Two reed switches mark the ends of a column stage's travel, and something has to hold them. It stands on a 16 mm deck that has a clearance hole for an M4 screw from below. From the deck's top, the switches' centres belong at 33 and 258 mm. Each switch is 8 wide, 20 high and 6 thick, with an M3 hole 5 mm above its centre, and faces +x.

A floor plate slides past, from 29 to 262 mm up. Its cut-out runs from 7 mm on the −x side of the screw's axis to 15 mm on the +x side, and starts 8 mm in front of it. Nothing may touch it, even in a 5 g knock when the robot is rolled over a sill. One per robot, 300 a year.

The switches weigh next to nothing, so the post only has to be straight, slim and easy to tap. An 8 mm square aluminium bar, sawn and then milled to 275 mm at its lower end, is as wide as the switches and gives them a flat face. One M4 thread in its lower end holds it to the deck, with 2 mm of metal around it.

The M3 cross holes are 38 and 263 mm up, 5 mm above each switch's centre, and tapped right through. With switch and screw head the post reaches 13 mm towards +x, which leaves 2 mm to the sliding floor; on the other side there are 3. A 5 g knock bends its top by about 0.3 mm, and the M4 screw has 0.25 mm of play to each side in its hole, so it stays clear only if it stands upright. A saw cut half a degree out of square would lean it 2.3 mm at the upper switch's screw, into the floor. The lower end must therefore be milled square within 0.03 mm across its 8 mm, which keeps the lean there to 1 mm and leaves over 0.4 mm in a knock.

The model, in CadQuery:

```python
"""Switch post."""

import cadquery as cq

STAGE_STROKE = 225
PITCH = {2: 0.4, 2.5: 0.45, 3: 0.5, 4: 0.7, 5: 0.8, 6: 1, 8: 1.25}

DECK_Z, FLOOR_PLATE_Z = (400, 416), (445, 453)  # the drive
POST_SIZE = 8
POST_LENGTH = 275
POST_SCREW, POST_SCREW_LENGTH, POST_SCREW_GRIP = 4, 25, 16
POST_THREAD = POST_SCREW_LENGTH - POST_SCREW_GRIP + 2 * PITCH[POST_SCREW]
SWITCH_PLACES = [sum(FLOOR_PLATE_Z) / 2 - DECK_Z[1] + rise for rise in (0, STAGE_STROKE)]
SWITCH_SCREW = 3

result = (
    cq.Workplane("XY")
    .box(POST_SIZE, POST_SIZE, POST_LENGTH, centered=(True, True, False))
    # tapped hole in the foot: core drill, then thread
    .faces("<Z")
    .workplane(origin=(0, 0, 0))
    .circle((POST_SCREW - PITCH[POST_SCREW]) / 2)
    .cutBlind(-(POST_THREAD + 2 * PITCH[POST_SCREW]))
    .faces("<Z")
    .workplane(origin=(0, 0, 0))
    .circle(POST_SCREW / 2)
    .cutBlind(-POST_THREAD)
    # tapped holes through the post, one for each switch
    .faces(">X")
    .workplane(origin=(0, 0, 0))
    .pushPoints([(0, z + 5) for z in SWITCH_PLACES])
    .hole(SWITCH_SCREW)
)
```
